Please design the window for the guard doors of a cake cutter. Staff look through it at the blades, and it has to stop a thrown fragment or a careless elbow.

It lies flat against the inside of a steel door, over an opening 470 mm high and 200 mm wide with full round ends. From the middle of that opening, the door has holes for M4 screws at (±108, ±130) and (0, ±243). The flat room inside the door is 435 × 785 mm.

Fitted at 20 °C, it may reach 50 °C during cleaning with warm water. It must not buckle or crack at its screws. Eight go into each machine, so 160 a year.

Glass could shatter above food, and acrylic cracks at screw holes. Polycarbonate takes a blow without splintering, so I use 4 mm sheet, routed to shape with its protective film on.

The outline follows the opening with a 20 mm lap, 510 × 240 mm with round ends. The screws then sit 12 mm from the edge.

Heat decides the holes. Over the 486 mm between the end screws, polycarbonate grows 65 × 10⁻⁶ × 486 × 30 = 0.95 mm and the steel door 0.25 mm. The 0.7 mm difference is 0.35 mm at each end. Holes of 5 mm on M4 screws leave 0.5 mm all round, so the pane can move, as long as its nuts don't clamp it. Use lock nuts on the inside, and back each one off a quarter turn once it touches. An elbow from outside pushes the pane against these nuts alone, and a nut 7 mm across flats overlaps the hole by only 1 mm a side, so put a 9 mm washer under each. The door's sheet, the pane, a washer and a lock nut take 2 + 4 + 0.8 + 5 = 11.8 mm, so use 16 mm screws: 12 mm ones would end level with the nut, and a loose nut is held only by its locking ring.

The model, in FreeCAD:

```python
"""Pane."""

import FreeCAD as App
import Part
from FreeCAD import Vector

SIDES = (-1, 1)  # left and right, or below and above


def grid(w, h, x=0, y=0):
    """The corners of a rectangle."""
    return [(x + i * w / 2, y + j * h / 2) for i in SIDES for j in SIDES]


def column(h, x=0, y=0):
    """Two points one above the other."""
    return [(x, y + j * h / 2) for j in SIDES]


WINDOW, PANE_LAP, PANE_T = (200, 470), 20, 4
PANE_SCREWS = grid(216, 260) + column(486)


def drill(shape, points, d):
    """Through holes along z."""
    holes = [Part.makeCylinder(d / 2, PANE_T + 2, Vector(x, y, -1)) for x, y in points]
    return shape.cut(holes)


r = WINDOW[0] / 2 + PANE_LAP
top = WINDOW[1] / 2 + PANE_LAP
y = top - r
outline = Part.Wire([
    Part.LineSegment(Vector(r, -y, 0), Vector(r, y, 0)).toShape(),
    Part.Arc(Vector(r, y, 0), Vector(0, top, 0), Vector(-r, y, 0)).toShape(),
    Part.LineSegment(Vector(-r, y, 0), Vector(-r, -y, 0)).toShape(),
    Part.Arc(Vector(-r, -y, 0), Vector(0, -top, 0), Vector(r, -y, 0)).toShape(),
])
pane = Part.Face(outline).extrude(Vector(0, 0, PANE_T))
pane = drill(pane, PANE_SCREWS, 5)  # room for the pane to move with heat

result = pane
Part.show(result)
```
